- Shaft of a 6,000 rpm washdown servo motor. Datum: flange face, plus rearward.
- Output: 24 k6, plain, from −50 to 0, with an M8 centre hole. A belt pulls 830 N at −25; peak torque 37.5 N m.
- Seal lip for a 25 mm shaft, from 0 to 7, sprayed with caustic foam.
- Front bearing, bore 25, from 10.5 to 25.5, held both ways; circlip 25 x 1.2 in front.
- Rotor stack with end plates, bore 30, from 37 to 167, pressed on from behind. Its sheets have a tab 5.8 wide that reaches in to 13.2 from the axis.
- Rear bearing, bore 20, from 169 to 183.
- Resolver rotor, bore 9.5, from 191 to 207, then a 0.6 washer and an M8 x 1 nut 8 high.
- A fixed cover begins at 217.5.
- 3,000 a year.

Everything slides on from one end or the other, so the diameters step down both ways from a 34 mm collar that stops the rotor stack at 37. 303 stainless stands the wash water and turns freely. The fits are ground between centres.

The critical notch is the 23.9 mm circlip groove: 830 N × 35.6 mm gives 22 MPa in bending, and 37.5 N m gives 14 MPa in torsion. Both are low.

The seal's track is 24.95, just under the 25.01 bearing journal, so the bearing passes without marking it. The stack's seat is 30.05, a press fit.

The keyway is 6 mm wide, with its floor 13 mm from the axis. It runs out at the rear end of the seat: the tabs reach in to 13.2, so they pass over the 12.5 mm radius behind it.

The tail ends at 216.5, 1 mm before the cover.

The model, in OpenSCAD:

```openscad
// Shaft.

$fn = 96;

LEAD_IN = 0.5;
SHAFT_D = 24.01;
SHAFT_L = 50;
CENTRE_MOUTH = 12;
CENTRE_BORE = 8.4;
CENTRE_BORE_L = 6;
CENTRE_TAP = 8;
CENTRE_TAP_L = 19;
CENTRE_DRILL = 6.8;
CENTRE_DRILL_L = 25;
FRONT_BEARING = [25, 52, 15];
FRONT_BEARING_Z = 10.5;
REAR_BEARING = [20, 47, 14];
REAR_BEARING_Z = 169;
FRONT_JOURNAL = FRONT_BEARING[0] + 0.01;
REAR_JOURNAL = REAR_BEARING[0] + 0.01;
FRONT_SHOULDER_Z = FRONT_BEARING_Z + FRONT_BEARING[2];
REAR_BEARING_END = REAR_BEARING_Z + REAR_BEARING[2];
// DIN 471 for 25
SHAFT_CLIP_T = 1.2;
SHAFT_GROOVE_D = 23.9;
SHAFT_GROOVE_W = 1.3;
SEAL_TRACK = FRONT_BEARING[0] - 0.05;
STACKS = 4;
STACK_L = 31;
CORE_Z = 40;
CORE_L = STACKS * STACK_L;
CORE_END = CORE_Z + CORE_L;
CORE_SEAT = 30;
CORE_FIT = 0.05;
KEYWAY_W = 6;
KEYWAY_DEPTH = 2;
PLATE_T = 3;
COLLAR_D = 34;
FRONT_ABUT_D = 31;
REAR_ABUT_D = 25;
ABUT_L = 4;
TAIL_D = 14;
SEAT_START = CORE_Z - PLATE_T;
SEAT_END = CORE_END + PLATE_T + 1;
RESOLVER_L = 16;
RESOLVER_Z = 191;
RESOLVER_BORE = 9.5;
RESOLVER_PLAY = 0.04;
RESOLVER_END = RESOLVER_Z + RESOLVER_L;
TAIL_THREAD = 8;
TAIL_RELIEF_D = 6.7;
TAIL_RELIEF_W = 2;
SHAFT_END = 216.5;

SEAT_R = (CORE_SEAT + CORE_FIT) / 2;
TAIL_R = (RESOLVER_BORE - RESOLVER_PLAY) / 2;
RELIEF_Z = RESOLVER_END - TAIL_RELIEF_W;
KEYWAY_FLOOR = CORE_SEAT / 2 - KEYWAY_DEPTH;
KEYWAY_Z = SEAT_START + KEYWAY_W / 2 + 0.2;
SHAFT_GROOVE_Z = FRONT_BEARING_Z - SHAFT_CLIP_T;

// (radius, z) corners
SHAFT_FRONT = [
    [SHAFT_D / 2 - LEAD_IN, -SHAFT_L],
    [SHAFT_D / 2, LEAD_IN - SHAFT_L],
    [SHAFT_D / 2, 0],
    [SEAL_TRACK / 2 - 0.15, 0],
    [SEAL_TRACK / 2, 0.5],
    [SEAL_TRACK / 2, SHAFT_GROOVE_Z],
    [FRONT_JOURNAL / 2, FRONT_BEARING_Z],
    [FRONT_JOURNAL / 2, FRONT_SHOULDER_Z],
    [FRONT_ABUT_D / 2, FRONT_SHOULDER_Z],
    [FRONT_ABUT_D / 2, FRONT_SHOULDER_Z + ABUT_L],
    [COLLAR_D / 2, FRONT_SHOULDER_Z + ABUT_L + 1.5],
    [COLLAR_D / 2, SEAT_START]
];
SHAFT_REAR = [
    [TAIL_THREAD / 2 - 0.7, SHAFT_END],
    [TAIL_THREAD / 2, SHAFT_END - 0.7],
    [TAIL_THREAD / 2, RELIEF_Z],
    [TAIL_R - 0.3, RELIEF_Z],
    [TAIL_R, RELIEF_Z - 0.5],
    [TAIL_R, RESOLVER_Z],
    [TAIL_D / 2, RESOLVER_Z],
    [TAIL_D / 2, REAR_BEARING_END + 1],
    [REAR_JOURNAL / 2 - 0.4, REAR_BEARING_END + 1],
    [REAR_JOURNAL / 2, REAR_BEARING_END],
    [REAR_JOURNAL / 2, REAR_BEARING_Z],
    [REAR_ABUT_D / 2, REAR_BEARING_Z],
    [REAR_ABUT_D / 2, SEAT_END],
    [SEAT_R - 0.4, SEAT_END],
    [SEAT_R, SEAT_END - 1],
    [SEAT_R, SEAT_START]
];
// (radius, depth) corners, from the mouth to the drill's tip
CENTRE_HOLE = [
    [CENTRE_MOUTH / 2, 0],
    [CENTRE_BORE / 2, (CENTRE_MOUTH - CENTRE_BORE) / 2 / tan(30)],
    [CENTRE_BORE / 2, CENTRE_BORE_L],
    [CENTRE_TAP / 2, CENTRE_BORE_L + 0.1],
    [CENTRE_TAP / 2, CENTRE_TAP_L],
    [CENTRE_DRILL / 2, CENTRE_TAP_L],
    [CENTRE_DRILL / 2, CENTRE_DRILL_L],
    [0, CENTRE_DRILL_L + CENTRE_DRILL / 2 * tan(20)]
];
TAIL_CENTRE_D = 4;

function reversed(points) = [for (i = [len(points) - 1 : -1 : 0]) points[i]];

module ring_section(bore, outside, start, end) {
    translate([bore / 2, start])
        square([(outside - bore) / 2, end - start]);
}

// Half section with both centre holes, to revolve about z
module shaft_section() {
    difference() {
        polygon(concat(
            [for (p = reversed(CENTRE_HOLE)) [p[0], p[1] - SHAFT_L]],
            SHAFT_FRONT,
            reversed(SHAFT_REAR),
            [[TAIL_CENTRE_D / 2, SHAFT_END],
             [0, SHAFT_END - TAIL_CENTRE_D / 2 / tan(30)]]
        ));
        // circlip groove and thread relief
        ring_section(SHAFT_GROOVE_D, COLLAR_D, SHAFT_GROOVE_Z, SHAFT_GROOVE_Z + SHAFT_GROOVE_W);
        ring_section(TAIL_RELIEF_D, COLLAR_D, RELIEF_Z, RELIEF_Z + TAIL_RELIEF_W);
    }
}

// Keyway for the laminations' tabs, open at the rear of the seat
module keyway() {
    translate([0, KEYWAY_FLOOR + 2 * KEYWAY_DEPTH, 0])
        rotate([90, 0, 0])
            linear_extrude(2 * KEYWAY_DEPTH)
                hull()
                    for (z = [KEYWAY_Z, SEAT_END + KEYWAY_W])
                        translate([0, z])
                            circle(d = KEYWAY_W);
}

difference() {
    rotate_extrude()
        shaft_section();
    keyway();
}
```
